Behind the cleaning roller of our robot vacuum, crumbs escape along the floor. We want a soft barrier there that turns them back into the suction mouth.

Take the roller's axis as datum, measuring rearward and downward. The roller's radius is 21 mm and the floor lies 20.8 mm down. The mouth in the guard is 140 mm wide; its rear edge is 21.3 mm back, and the guard's underside there is 14.7 mm down.

The barrier is held inside the guard, in a gap 1 mm high between 9.7 and 10.7 mm down, which reaches 28.9 mm back. Four round spigots, 3.7 mm across, cross the gap 26 mm back, at 21 and 63 mm to each side of the middle.

The robot drives forward and backs up over hard floor and rugs. If the barrier snags, the wheels can pull with 20 N at most. Grit and damp are normal. Make 100,000 a year.

Natural rubber, pressed and cured, suits a lip that bends thousands of times over grit and must spring back.

The section is an L. A flat foot, 1 mm thick and 8.8 mm wide, fills the gap. Its four 3.8 mm holes go over the spigots, which place it but can't be trusted with a snag's 20 N. When the robot backs up, the pull would come on the 0.8 mm of rubber behind each hole. Shared evenly, 5 N on 2 x 0.8 x 1 mm is 3.1 MPa, which stretches that rubber to about twice its length or more. A snag at one spot could put nearly all 20 N on one spigot, 12.5 MPa, and from a nick the rubber would then tear. So a rib along the foot's underside takes the pull, 1.5 mm wide and 1 mm high, from 22.5 to 24 mm back. Even 20 N on only 20 mm of that rib is 0.7 MPa. The guard's designer is asked for a groove to match, 1.6 mm wide and 1.1 mm deep, with its front wall 22.5 mm back, so that the rib bears before the holes do. That leaves 1.2 mm of guard ahead of the groove and, at the recesses for the screw heads, 0.7 mm below it.

From the foot's front edge the lip passes down through the mouth, just ahead of the guard's rear edge. Below the guard it leans toward the roller, by 25° on its front face and about 28° on its rear, so crumbs thrown back meet a scoop. It is 1.3 mm thick where it leaves the guard and 0.9 mm at the tip.

The tip ends 20.4 mm down, 0.4 mm above a hard floor. It skims rather than rubs, which saves drag and wear but lets the finest dust pass under. At its root the lip stays 1.1 mm clear of the roller. A length of 139 mm leaves 0.5 mm at each end of the mouth.

The model, in FreeCAD:

```python
"""Floor blade. Its lip leans toward the roller and skims the floor.

y runs rearward and z downward; the roller's axis is at y = 16, z = 52.8.
FLOOR is the foot's upper face; the floor to be cleaned is at z = 73.6.
"""

import FreeCAD as App
import Part
from FreeCAD import Vector

BELLY = 65
WALL = 2.5
FLOOR = BELLY - WALL
MOUTH_X = 70
MOUTH_Y = (-5, 37.3)
GUARD_TOP = 67.5
BLADE_SCREWS = (-63, -21, 21, 63)
BLADE_Y = 42
BLADE_TIP = (33.4, 73.2)
RIB_Y, RIB_H = (38.5, 40), 1  # sits in a groove of the guard and takes a snag's pull


def across(points, x0, x1):
    """Extrudes a profile in y and z along x."""
    corners = [Vector(x0, y, z) for y, z in points]
    face = Part.Face(Part.makePolygon(corners + corners[:1]))
    return face.extrude(Vector(x1 - x0, 0, 0))


def rod(x, y, d, z0, z1):
    return Part.makeCylinder(d / 2, z1 - z0, Vector(x, y, z0))


y, (tip, z) = MOUTH_Y[1] - 0.2, BLADE_TIP
profile = [(y - 1.2, FLOOR), (44.7, FLOOR), (44.7, FLOOR + 1), (RIB_Y[1], FLOOR + 1), (RIB_Y[1], FLOOR + 1 + RIB_H), (RIB_Y[0], FLOOR + 1 + RIB_H), (RIB_Y[0], FLOOR + 1),
           (y, FLOOR + 1), (y - 0.1, GUARD_TOP), (tip + 0.5, z), (tip - 0.5, z), (y - 1.4, GUARD_TOP - 0.3)]
blade = across(profile, 0.5 - MOUTH_X, MOUTH_X - 0.5)

result = blade.cut([rod(x, BLADE_Y, 3.8, 60, 65) for x in BLADE_SCREWS])
Part.show(result)
```
